At the hips and shoulders of a 1.7 kg walking robot, a servo carries a limb on one side only. When a knock or fall tilts that joint by about a degree, something must catch it before the servo's output is overloaded.

Datum: the servo's face and output axis.
- A 1.2 mm sheet lies on the face. At the shoulders it lies only under the screws, and leaves the face bare from 5.3 mm ahead of the axis to 25.3 mm behind it.
- A turning disc, 17.0 mm across, rises to 5.2 mm.
- On the disc turns either a strap 22 mm wide or a block of 17 x 37 mm, with its underside at 5.2 mm.
- The servo takes 2 mm screws at 8 mm ahead of the axis and 28 mm behind it, 8 mm to each side. Their heads are 3.8 mm wide and 1.7 mm high.
- These heights can scatter by 0.17 mm together, and the joint must never be clamped.
- Standing on one leg tilts the joint with 0.45 N m.
- 4,000 are needed a year, for indoor use.

The piece has to stand close under the turning part without touching it. I set the gap at 0.2 mm, just over the 0.17 mm of scatter. Its top is therefore 3.8 mm above the sheet.

A plate 1.8 mm thick takes the four screws. Their heads end 3.5 mm up, so they also stay clear. Between them rise four lobes, 10.8 mm wide, which reach 11 mm from the axis. They touch at 0.2 / 11, or 1.0 degree of tilt, and 0.45 N m would then press with 41 N. The 17 mm block meets the lobes under its length in the same way. Across its width, its edges meet the inner corners of the other two, 8.5 mm from the axis, at 0.2 / 8.5 or 1.3 degrees. The bore takes the side load on the disc's rim.

That bore is 17.3 mm, which leaves about 0.2 mm round the disc. PA6-GF30 is stiff enough for lobes this small, and injection moulding forms plate, lobes and bore in one shot, with half a degree of draft or more. At the shoulders the plate bridges 31 mm of bare face. Taken as a 24 x 1.8 mm beam on free ends, with a modulus of 6,000 MPa, it would bend by about 0.35 mm under 41 N at its middle. It would stay off the servo's face, 1.2 mm below, but let a shoulder tilt on to 0.55 / 11, or 2.9 degrees. The screws hold its ends down, yet even with clamped ends it would bend by 0.09 mm, and the joint would reach 1.5 degrees. As drawn, the plate therefore catches a shoulder too softly. There, a packing of the same 1.2 mm sheet, 16 x 20 mm, must lie on the bare face from 9 to 25 mm behind the axis, glued only at its edges so that it doesn't lift the plate. That leaves 14 mm to bridge, over which the same beam on free ends bends by 0.04 mm, and the tilt ends at about 1.2 degrees.

The model, in build123d:

```python
"""Supporter. Lies on the sheet over a servo's face, and bears the rim of the horn, the turning disc, and what the horn carries when a side load tilts them.
z = 0 is the sheet's outer face, 1.2 above the servo's; the output axis is at x = y = 0, and x points ahead."""

from math import radians, sin
from build123d import *

SERVO_TAIL = 30.5
SERVO_SIDE = 10.5
MOUNT_NOSE = 8
MOUNT_TAIL = -28
MOUNT_Y = 8
CLEAR = 2.2
HEAD_ROOM = 4.2
SHEET = 1.2
LAP = 10.7  # half the servo's width, and 0.2 over
TAIL_LAP = SERVO_TAIL + LAP - SERVO_SIDE
DRAFT, FINE_DRAFT = 1, 0.5
WALL = 1.8
HORN_TOP = 5.2
SUPPORT_NOSE, SUPPORT_TAIL, SUPPORT_SIDE, SUPPORT_CORNER = 13, TAIL_LAP, 12, 2.5
SUPPORT_PLAY, SUPPORT_BORE, SUPPORT_LOBE = 0.2, 17.3, 22  # the play lies between the lobes and what the horn carries, so that its screws never clamp the joint


def outline(*corners):
    """A face through corners (x, y) or (x, y, radius)."""
    with BuildSketch() as face:
        Polygon(*[c[:2] for c in corners], align=None)
        for c in corners:
            if len(c) > 2:
                fillet(face.vertices().sort_by_distance((c[0], c[1], 0))[0], c[2])
    return face.sketch


def mounts(*xs):
    return [(x, way * MOUNT_Y) for x in xs for way in (1, -1)]


def pegs(places, d, start, end, draft=FINE_DRAFT):
    """Round bosses or cored holes along z, d across at start and wider toward end."""
    with BuildPart() as peg:
        with BuildSketch(Plane.XZ):
            grow = abs(end - start) * sin(radians(draft))
            add(outline((0, start), (d / 2, start), (d / 2 + grow, end), (0, end)))
        revolve(axis=Axis.Z)
    return [Pos(*place) * peg.part for place in places]


def block(centre, size, start, end, draft=FINE_DRAFT):
    """A rib, pocket or notch along z, of that size at start and wider toward end."""
    grow = 2 * abs(end - start) * sin(radians(draft))
    with BuildPart() as piece:
        with BuildSketch(Plane((*centre, end), (1, 0, 0), (0, 0, start - end))):
            Rectangle(size[0] + grow, size[1] + grow)
        extrude(amount=abs(end - start), taper=draft)
    return piece.part


def support_outline(tail):
    return outline(*[(x, y, SUPPORT_CORNER) for x, y in ((-tail, -SUPPORT_SIDE), (SUPPORT_NOSE, -SUPPORT_SIDE), (SUPPORT_NOSE, SUPPORT_SIDE), (-tail, SUPPORT_SIDE))])


tail = SUPPORT_TAIL
seat = SHEET

top = HORN_TOP - SUPPORT_PLAY - seat
lobe = (SUPPORT_LOBE, 2 * MOUNT_Y - HEAD_ROOM - 1)
with BuildPart() as plate:
    with BuildSketch():
        add(support_outline(tail))
    extrude(amount=WALL, taper=DRAFT)
    add([block((0, 0), size, top, WALL, DRAFT) for size in (lobe, lobe[::-1])])
    add(pegs([(0, 0)], SUPPORT_BORE, -0.1, top + 1), mode=Mode.SUBTRACT)
    with Locations(*mounts(MOUNT_NOSE, MOUNT_TAIL)):
        Hole(CLEAR / 2)

result = plate.part
```
